A small servo motor, shaft down, turns a robot's tool through toothed belts. This pulley drives the first of them. Distances are from the motor's flange.
- Shaft: 14 mm, from a shoulder at 5 mm to its end at 30 mm, with a 5 mm key 18 mm long and an M5 thread in the end.
- Belt: HTD 5M, 9 mm wide, its middle at 25 mm. It drives a 72-tooth wheel, which must turn at a third of the motor's speed.
- Peak torque 3.8 N m, 3,000 rpm, many reversals.
- The belt runs flat, with the shaft upright, and mustn't climb off either way. A separate disc closes the lower end.
- Motor and pulley are lowered together through an opening 50 mm wide.
- One per robot, 500 a year.

A third of the speed on a 72-tooth wheel means 24 teeth, 37.1 mm across. At peak torque the belt pulls 3.8 / 0.0191 = 200 N.

The pulley is turned from 6061-T6 and its teeth are milled. The key presses on the keyway with 3.8 / 0.007 = 540 N over about 13 x 2 mm, or 21 MPa, which aluminium carries easily.

The teeth are 11 mm long, so the 9 mm belt has 2 mm of play. A fixed rim above them is 44 mm across and still passes the 50 mm opening. The lower end is left plain: the teeth can be milled from there, and the separate disc closes it.

A 28 mm hub reaches up to the shaft's shoulder. The whole pulley is 25.5 mm long on 25 mm of shaft. It therefore stands 0.5 mm past the shaft's end, and the end screw clamps the pulley and not the shaft.

CAD program (build123d, mm):

```python
"""Roll motor pulley. z = 0 is its lower end, 30.5 below the motor's flange, and z points up to the motor."""

import math
from collections import namedtuple
from build123d import *

def lean(height, degrees):
    return height * math.tan(math.radians(degrees))


LEAD_IN = 0.5
Motor = namedtuple("Motor", "frame pilot circle screw flange shaft shaft_len key body brake")
ROLL_MOTOR = LIFT_MOTOR = Motor(60, 50, 70, 5, 7, 14, 30, (5, 18), 88, 36)
SHAFT_SHOULDER = 5
KEY_SEAT, KEY_PLAY = {5: (3, 2.3), 6: (3.5, 2.8)}, 0.01  # depth in shaft and hub, and the hub's JS9 width, DIN 6885
BELT_PITCH = 5
PITCH_LINE = 0.57
GAP_DEPTH, GAP_ROOT, GAP_FLANK, GAP_TIP = 2.2, 1.6, 6, 0.48  # a pulley's gap: depth, root radius, flank angle and tip radius
TOOTH_LEN = 15
Stage = namedtuple("Stage", "length width small large height")
ROLL_FIRST = Stage(540, 9, 24, 72, 14)
RIM_T = 1.5
RIM_OVER = 7
KEYED_HUB = 28


def pitch_radius(teeth):
    return teeth * BELT_PITCH / (2 * math.pi)


def pulley_d(teeth):
    return 2 * (pitch_radius(teeth) - PITCH_LINE)


def face_width(stage):
    return min(stage.width + 2, TOOTH_LEN)


MOTOR_PULLEY_LEN = ROLL_MOTOR.shaft_len + 0.5 - SHAFT_SHOULDER
CUT = Mode.SUBTRACT


def half_section(profile):
    """Half the section of a round piece, from (diameter, z) corners."""
    with BuildSketch(Plane.XZ) as section:
        with BuildLine():
            Polyline([(d / 2, z) for d, z in profile], close=True)
        make_face()
    return section.sketch


class Turned(BasePartObject):
    """A round feature about z, from (diameter, z) corners."""

    def __init__(self, profile, mode=Mode.ADD):
        super().__init__(Solid.revolve(half_section(profile).face(), 360, Axis.Z), mode=mode)


class Round(Turned):
    """A boss or hole from z0 to z1; with draft it narrows toward z1."""

    def __init__(self, d, z0, z1, mode=Mode.ADD, draft=0.0):
        super().__init__([(0, z0), (d, z0), (d - 2 * lean(abs(z1 - z0), draft), z1), (0, z1)], mode)


class Bore(Turned):
    """A seat with its lead-in, sunk from z = 0."""

    def __init__(self, d, depth, lead=LEAD_IN, mode=CUT):
        super().__init__([(0, 0), (d + 2 * lead, 0), (d, -lead), (d, -depth), (0, -depth)], mode)


class Prism(BasePartObject):
    """A sketch raised from z0 to z1; with draft it narrows toward z1."""

    def __init__(self, sketch, z0, z1, mode=Mode.ADD, draft=0.0):
        solids = [Solid.extrude(face, (0, 0, abs(z1 - z0))) for face in sketch.faces()]
        if draft:
            solids = [solid.draft(solid.faces().filter_by(Plane.XY, reverse=True), Plane.XY, draft) for solid in solids]
        if z1 < z0:
            solids = [solid.mirror(Plane.XY) for solid in solids]
        super().__init__(Compound([solid.moved(Pos(0, 0, z0)) for solid in solids]), mode=mode)


def gap_side(teeth):
    """Half an HTD 5M gap on the +x axis: where its tip radius leaves the outside diameter, the flank's two ends, and the root."""
    r, tilt = pulley_d(teeth) / 2, math.radians(GAP_FLANK)
    root, along, across = Vector(r - GAP_DEPTH + GAP_ROOT, 0), Vector(math.cos(tilt), math.sin(tilt)), Vector(-math.sin(tilt), math.cos(tilt))
    beside = root + across * (GAP_ROOT + GAP_TIP)
    length = math.sqrt((r - GAP_TIP) ** 2 - beside.dot(across) ** 2) - beside.dot(along)
    tip = beside + along * length
    return tip.normalized() * r, tip - across * GAP_TIP, root + across * GAP_ROOT, Vector(r - GAP_DEPTH, 0)


def toothed(teeth):
    """The section of an HTD 5M pulley."""
    land, top, foot, root = gap_side(teeth)
    land_2, top_2, foot_2 = (Vector(p.X, -p.Y) for p in (land, top, foot))
    with BuildLine() as pitch:
        RadiusArc(land_2, top_2, -GAP_TIP)
        Line(top_2, foot_2)
        ThreePointArc(foot_2, root, foot)
        Line(foot, top)
        RadiusArc(top, land, -GAP_TIP)
        RadiusArc(land, land_2.rotate(Axis.Z, 360 / teeth), -land.length)
    with BuildSketch() as sketch:
        make_face([edge.rotate(Axis.Z, 360 * k / teeth) for k in range(teeth) for edge in pitch.edges()])
    return sketch.sketch


def keyed_bore(d, key):
    """A hub's bore with its keyway along +x, DIN 6885."""
    with BuildSketch() as sketch:
        Circle(d / 2)
        Rectangle(d / 2 + KEY_SEAT[key][1], key + KEY_PLAY, align=(Align.MIN, Align.CENTER))
    return sketch.sketch


def broken(d, z0, z1, edge=0.3):
    """The corners of a turned diameter with both edges broken."""
    return [(d - 2 * edge, z0), (d, z0 + edge), (d, z1 - edge), (d - 2 * edge, z1)]


stage = ROLL_FIRST
length = MOTOR_PULLEY_LEN
bore = ROLL_MOTOR.shaft
key = ROLL_MOTOR.key
neck = 0

w = neck + face_width(stage)
with BuildPart() as pulley:
    Turned([(0, 0), (KEYED_HUB, 0), *broken(KEYED_HUB, 0, length)[2:], (0, length)])
    Prism(toothed(stage.small), neck, w)
    Round(pulley_d(stage.small) + RIM_OVER, w, w + RIM_T)
    Prism(keyed_bore(bore, key[0]), 0, length, CUT)
    with Locations((0, 0, length)):
        Bore(bore, 1, 0.3)

result = pulley.part
```
